A drone motor's shaft holds the rotor in its bearings and the propeller on the rotor. Heights are in mm from the motor's mounting face.

- Bearings with a 4 bore lie at 1 to 5 and 10 to 14; their inner rings must slide on.
- An O-ring, 4 x 1, lies on the upper bearing and is to be squeezed by 0.25.
- The rotor's bell, 5.5 bore, is pressed on from 16.4 to 19.5.
- The propeller, 5.1 bore, stands on the bell's face from 19.5 to 26.5, under an M5 lock nut 5.8 high.
- An M2.5 screw with a 6 mm washer closes the lower end at 1. The washer passes the propeller's 18 N pull to the lower bearing.
- Unloaded speed is 28,900 rpm, and a blade may strike the ground.
- 1,200 a year.

Sliding bearing rings and blade strikes call for a hard, tough journal. The shaft is turned from stainless 420 and hardened; journal and bell seat are then ground in one holding, so that they run true together.

The journal is 3.99 mm, a sliding fit in the bearings. An 8 mm collar starts at 14.75 mm, which leaves 0.75 mm for the 1 mm O-ring. The bell stops on the collar's upper face, on a 5.53 mm seat that gives 0.03 mm of press. That seat ends at 19.3 mm, below the bell's face, so the propeller clamps on the bell and not on the shaft.

The 5 mm stud runs to 33.5 mm, 1.2 mm past the nut, and has a 2 mm hole in its tip. The lower end is tapped 5.5 mm deep. The wall left there has 7.6 mm² of section, so 18 N changes the stress there by at most 2.4 MPa.

CAD program (build123d, mm):

```python
"""Rotor shaft."""

from build123d import *

MOTOR_H = 19.5
SHAFT_TOP = 33.5
BEARING_BORE = 4
BEARING_ZS = (1, 10)
STACK_LOW = 6
STACK_H = 8
STACK_TOP = STACK_LOW + STACK_H
BELL_UNDER = 16.4
BELL_BORE = 5.5
PRESS, EDGE = 0.03, 0.3  # interference of press fits; lead-in chamfers
STUD_D = 5
SEAT_TOP = MOTOR_H - 0.2  # the shaft's seat ends below the bell's face, so that the propeller bears on the bell
COLLAR_D, TIP_HOLE, TIP_DEEP = 8, 2, 8
JOURNAL_D = BEARING_BORE - 0.01  # g5: the inner rings slide on it
CORD, CORD_SQUEEZE = 1, 0.25  # an O-ring between the collar and the upper bearing takes up the bearings' play and undersize in width, and preloads the pair lightly
COLLAR_LOW = STACK_TOP + CORD - CORD_SQUEEZE
SHAFT_LOW, END_SCREW, END_PITCH, END_TAPPED, END_DEEP = BEARING_ZS[0], 2.5, 0.45, 5.5, 7  # the screw clamps its washer on the shaft's end, and the washer's rim takes the thrust to the lower bearing
UP = (Align.CENTER, Align.CENTER, Align.MIN)

journal, seat, stud = JOURNAL_D / 2, (BELL_BORE + PRESS) / 2, STUD_D / 2
with BuildPart() as shaft:
    with BuildSketch(Plane.XZ):
        Polygon((0, SHAFT_LOW), (journal - EDGE, SHAFT_LOW), (journal, SHAFT_LOW + EDGE), (journal, COLLAR_LOW),
                (COLLAR_D / 2, COLLAR_LOW), (COLLAR_D / 2, BELL_UNDER), (seat, BELL_UNDER), (seat, SEAT_TOP - EDGE), (stud, SEAT_TOP),
                (stud, SHAFT_TOP - 2 * EDGE), (stud - 2 * EDGE, SHAFT_TOP), (0, SHAFT_TOP), align=None)
    revolve()
    with Locations((0, 0, SHAFT_TOP)):
        Hole(TIP_HOLE / 2, TIP_DEEP)
    with Locations((0, 0, SHAFT_LOW)):
        Cylinder(END_SCREW / 2, END_TAPPED, align=UP, mode=Mode.SUBTRACT)  # tapped M2.5
        Cylinder((END_SCREW - END_PITCH) / 2, END_DEEP, align=UP, mode=Mode.SUBTRACT)

result = shaft.part
```
